The boards of a folding workbench tilt on short pivots, eight to a bench and 400,000 a year. Each joins a 1.5 mm bracket wall with an 8 mm hole, which must turn freely, to a 3 mm support wall with a 6.2 mm hole, which must hold the pivot tight; the walls stand 0.5 mm apart. With a board upright and clamped, one pivot can take 5.6 kN across its axis, and outside the bracket a 15 mm push button moves in and out 18 mm away, centre to centre.

One wall turns and the other is gripped, so the pivot needs a shoulder. It is 7.9 mm across and 2.2 mm long: 1.5 mm of bracket, 0.5 mm of gap and 0.2 mm of play. It keeps the bracket free as long as the setting does not crush it. Pressed flat at some 600 MPa, the 9 mm tail would take 38 kN; that is 780 MPa on the shoulder, which would swell and jam in its hole. Orbital riveting needs far less force, but its head has no room inside the support, whose two walls stand 32 mm apart. So the solid tail, as drawn, must change: it needs a 4 mm bore, no deeper than the tail itself, and is rolled outward by a die on a slim arm between the walls. Its 1 mm wall yields at no more than 15.7 mm² × 600 MPa = 9.4 kN, or 190 MPa on the shoulder, which stays round. That the rolled tail grips the support tight is to be tested.

The 6 mm shank passes through the support, and its tail is spread to 9 mm inside. In shear it sees 5.6 kN / 28.3 mm² = 198 MPa, and the gap between the walls adds bending. Drawn low-carbon wire should stand that, which is to be tested, and can still be riveted. The head is 11.5 mm across and 1.3 mm thick. It covers the 8 mm hole and stays about 5 mm clear of the button.

At this volume the rivet is cold headed, with shoulder and head both upset from the wire, and zinc plated.

The model, in CadQuery:

```python
"""Tilt rivet. The bracket turns on the shoulder, the saddle is riveted tight on the shank. With the tail at the shank's size it is the blank."""

import cadquery as cq

PLAY = 0.2
SADDLE_T = 3
TILT_HEAD_D = 11.5
HEAD_H = 1.3
PIN_BREAK = 0.5
RIVET_D = 6
TAIL_D = 9
TAIL_H = 2
SADDLE_W = 38
TILT_D = 7.9
BRACKET_W = 42
SADDLE_INSET = (BRACKET_W - SADDLE_W) / 2
TILT_SHOULDER = SADDLE_INSET + PLAY
tail_d = TAIL_D

result = (
    cq.Workplane("XY")
    .circle(TILT_HEAD_D / 2)
    .extrude(HEAD_H)
    .faces(">Z")
    .edges()
    .chamfer(PIN_BREAK)
    .copyWorkplane(cq.Workplane("XY"))
    .circle(TILT_D / 2)
    .extrude(-TILT_SHOULDER)
    .copyWorkplane(cq.Workplane("XY"))
    .circle(RIVET_D / 2)
    .extrude(-TILT_SHOULDER - SADDLE_T)
    .copyWorkplane(cq.Workplane("XY", origin=(0, 0, -TILT_SHOULDER - SADDLE_T)))
    .circle(tail_d / 2)
    .extrude(-TAIL_H * (TAIL_D / tail_d) ** 2)
)
```
